The top of a lifting column's tube needs a closure that also holds five neighbours. Measure x from the column's middle, y from the spit's axis (rearward positive) and z from the tube's top.
The tube is 100 x 50 mm, centred at (-44, -204.5). A rubber buffer with an M5 stud hangs below at (-46, -146) and stops the knife's carriage, which can push up with 700 N. An M5 screw at (28, -213) draws up the belt's idler. The column's rear cover bears at y -96.5, with an M5 screw at x -45, z -22. An energy chain's end lies against a face at x -10, with M3 screws at y -119, z -13 and -21. A 3 mm lead comes up out of the tube at (-20, -205). There are 21 mm free above. We build 200 a year.

Separate brackets would each need fixing and lining up, so one folded plate does it all. It is 6 mm stainless 304, laser-cut, and welded to the tube.

A tongue 34 mm wide runs rearward over the buffer and folds down at y -96.5 for the cover's screw. The buffer's blow sets the thickness. At the tongue's root the stress is 700 N x 32 mm / (34 x 6² / 6) = 110 MPa, about half of yield.

A second tab, 18 mm wide, folds down from the tongue's side and takes the chain. To the right, the plate reaches 34 mm past the tube to carry the belt's tension screw in a clearance hole. All the threads are cut straight into the 6 mm, so none of them needs a loose nut. A 9 mm hole with a grommet passes the lead.

The model, in CadQuery:

```python
"""Spine head. Closes the spine's top, which is z = 0."""

import cadquery as cq

BEND_RADIUS = {1: 1, 1.5: 1.5, 2: 2, 3: 4, 4: 5, 5: 6.5, 6: 9}  # inside, by thickness
CLEAR = {3: 3.4, 4: 4.5, 5: 5.5, 6: 6.6, 8: 9}  # clearance holes, ISO 273 medium
GROMMET = 9  # hole for a single lead
SKIM = 0.5  # milled off a tube where a rail sits
SPINE_TUBE = (100, 50, 4)
CHAIN_HIGH = 14
CHAIN_HOLES = (4, 12)
COLUMN_Y = (-272, -96.5)
COLUMN_Z = (227, 1285)
BACK_SCREWS_X = (-45, 12)
FOOT_T = 12
SPINE_X, SPINE_FACE, SPINE_Z = -44, -180, (COLUMN_Z[0] + FOOT_T, 1262)
LIFT_STOP = (-46, -146)
TENSION_SCREW = (28, -213)
HEAD_PLATE_T, HEAD_FLANGE_X, HEAD_FLANGE_Z, HEAD_LEAD = 6, (-62, -28), 1240, (-20, -205)
LIFT_CHAIN, LIFT_CHAIN_AT, LIFT_CHAIN_Z = (18, 42), (-45, -119), (732, 1253, 1190)  # wide, bend radius; its loop's centre, its fixed and its moving end


def bent(workplane, face, low, end, t):
    """The section of a bent sheet: a flange up from low, its outside at face, then a top that runs back to end."""
    r = BEND_RADIUS[t]
    bend = face - r - t
    return (
        workplane.moveTo(face, low)
        .lineTo(face, -r)
        .tangentArcPoint((bend, t), relative=False)
        .lineTo(end, t)
        .lineTo(end, 0)
        .lineTo(bend, 0)
        .tangentArcPoint((face - t, -r), relative=False)
        .lineTo(face - t, low)
        .close()
    )


SPINE_Y = SPINE_FACE + SKIM - SPINE_TUBE[1] / 2
CHAIN_LEGS = (LIFT_CHAIN_AT[0] - LIFT_CHAIN[1], LIFT_CHAIN_AT[0] + LIFT_CHAIN[1])  # moving, fixed
LIFT_CHAIN_SCREWS = [(LIFT_CHAIN_AT[1], LIFT_CHAIN_Z[1] - u) for u in CHAIN_HOLES]

front, left, right = SPINE_Y - SPINE_TUBE[1] / 2 - 6, SPINE_X - SPINE_TUBE[0] / 2 - 6, TENSION_SCREW[0] + 12
t, hanger, y = HEAD_PLATE_T, CHAIN_LEGS[1] - CHAIN_HIGH / 2, LIFT_CHAIN_AT[1]

back_flange = bent(
    cq.Workplane("YZ", origin=(HEAD_FLANGE_X[0], 0, 0)),
    COLUMN_Y[1], HEAD_FLANGE_Z - SPINE_Z[1] - 11, front, t,
).extrude(HEAD_FLANGE_X[1] - HEAD_FLANGE_X[0])

chain_hanger = bent(
    cq.Workplane("XZ", origin=(0, y + 6, 0)),
    hanger, -25.5, HEAD_FLANGE_X[0], t,
).extrude(18)

plate = cq.Workplane("XY", origin=(left, front, 0)).box(
    right - left, SPINE_FACE + 2 - front, t, centered=False
)

top_holes = (
    cq.Workplane("XY")
    .pushPoints([LIFT_STOP]).circle(5 / 2).extrude(t)
    .pushPoints([TENSION_SCREW]).circle(CLEAR[5] / 2).extrude(t)
    .pushPoints([HEAD_LEAD]).circle(GROMMET / 2).extrude(t)
)
chain_holes = (
    cq.Workplane("YZ", origin=(hanger - t, 0, 0))
    .pushPoints([(v, z - SPINE_Z[1]) for v, z in LIFT_CHAIN_SCREWS])
    .circle(3 / 2)
    .extrude(t)
)
back_hole = (
    cq.Workplane("XZ", origin=(0, COLUMN_Y[1], 0))
    .center(BACK_SCREWS_X[0], HEAD_FLANGE_Z - SPINE_Z[1])
    .circle(5 / 2)
    .extrude(t)
)

result = (
    back_flange.union(chain_hanger)
    .union(plate)
    .cut(top_holes)
    .cut(chain_holes)
    .cut(back_hole)
)
```
